The driven end of a film-stretching roller needs a journal. The roller is a steel tube, 50 mm outside with a 2 mm wall. All lengths are from the tube's end face, outward.

- A 6003 bearing (17 x 35 x 10 mm) starts at 10.5 mm; its inner ring is pressed on.
- A gear with a 15 mm bore, 15.9 mm thick, starts at 30 mm. It is driven by a 5 x 5 x 12 mm key and held by an M5 screw with a washer.
- The roller takes 7.4 N m, and the teeth push sideways with up to 440 N at mid-gear.

The roller must run true at 430 rpm, and the journal is to be fixed in the tube for good. 600 a year.

True running depends on how the journal sits in the tube, so it has a close plug 35 mm long and 45.96 mm across for the 46 mm bore. Drawn tube can be some 0.2 mm off in the bore, which would jam the plug or leave it loose, so I measure each tube and turn its plug 0.04 mm under what I find. A 2 mm flange stops on the tube's end, where tack welds hold it. S235 is weldable and strong enough: the gear's push acts 22 mm from the bearing's middle and bends the 17 mm seat by 9.8 N m, about 20 MPa.

I turn it from bar and finish the seats while the plug is held in bored jaws, so they share one axis. A 22 mm collar sets the bearing at 10.5 mm. The 15 mm gear seat begins at a shoulder at 30 mm and is 0.5 mm shorter than the gear, so the washer clamps the gear, not the shaft. The end has an M5 thread 10 mm deep. Tube and journal are zinc plated before they are joined, because a tube closed by plugs that are only tack welded would hold acid from the bath. The plug, the flange and the seats are masked, and the tube's end is ground bare for the tacks.

The model, in CadQuery:

```python
"""Drive journal."""

import math
import cadquery as cq

T16 = 15.88
PITCH = {3: 0.5, 4: 0.7, 5: 0.8, 6: 1, 8: 1.25, 10: 1.5, 12: 1.75, 16: 2}


def tan(degrees):
    return math.tan(math.radians(degrees))


HEAD_Z = 590
ROLLER_TUBE = (50, 2)
ROLLER_Z = (58, 578)
PLUG, COLLAR_D, GEAR_BORE, GEAR_Z = 35, 22, 15, 608
ROLLER_FLOAT = 1.5  # the bearing stands this far out of its housing, whose face is at HEAD_Z, and can slide in it


def half_section(points):
    """The (radius, z) outline of a round piece, to revolve about z."""
    return cq.Workplane("XZ").polyline(points).close()


def tap_section(d, depth, z=0, way=1):
    """A blind thread from the face at z inward, with its pilot hole and drill point, from the mouth to the axis."""
    pilot, floor = (d - PITCH[d]) / 2, depth + 3 * PITCH[d]
    return [(r, z + way * h) for r, h in ((d / 2, 0), (d / 2, depth), (pilot, depth), (pilot, floor), (0, floor + pilot * tan(31)))]


GEAR_KEY_Z = GEAR_Z + T16 / 2 - 0.5


def plug_section(collar):
    """A long, close plug keeps a journal in line with the roller's drawn tube, and its flange stops on the tube's end at z = 0, where it is tack welded."""
    r, f = ROLLER_TUBE[0] / 2 - ROLLER_TUBE[1] - 0.02, ROLLER_TUBE[0] / 2 - 0.5
    return [(0, -PLUG), (r - 1, -PLUG), (r, 1 - PLUG), (r, 0), (f, 0), (f, 2), (COLLAR_D / 2, 2), (COLLAR_D / 2, collar), (8.502, collar)]


def gear_keyway(z):
    return cq.Workplane("YZ", origin=(GEAR_BORE / 2 - 3, 0, z)).slot2D(12, 5, 90).extrude(4)


shoulder, r = GEAR_Z - ROLLER_Z[1], GEAR_BORE / 2 - 0.01
end = shoulder + T16 - 0.5
journal = (
    half_section([*plug_section(HEAD_Z - ROLLER_FLOAT - ROLLER_Z[1]), (8.502, shoulder - 0.3), (8.2, shoulder), (r, shoulder), (r, end - 0.5), (r - 0.5, end), *tap_section(5, 10, end, -1)])
    .revolve(360, (0, 0), (0, 1))
    .cut(gear_keyway(GEAR_KEY_Z - ROLLER_Z[1]))
)

result = journal
```
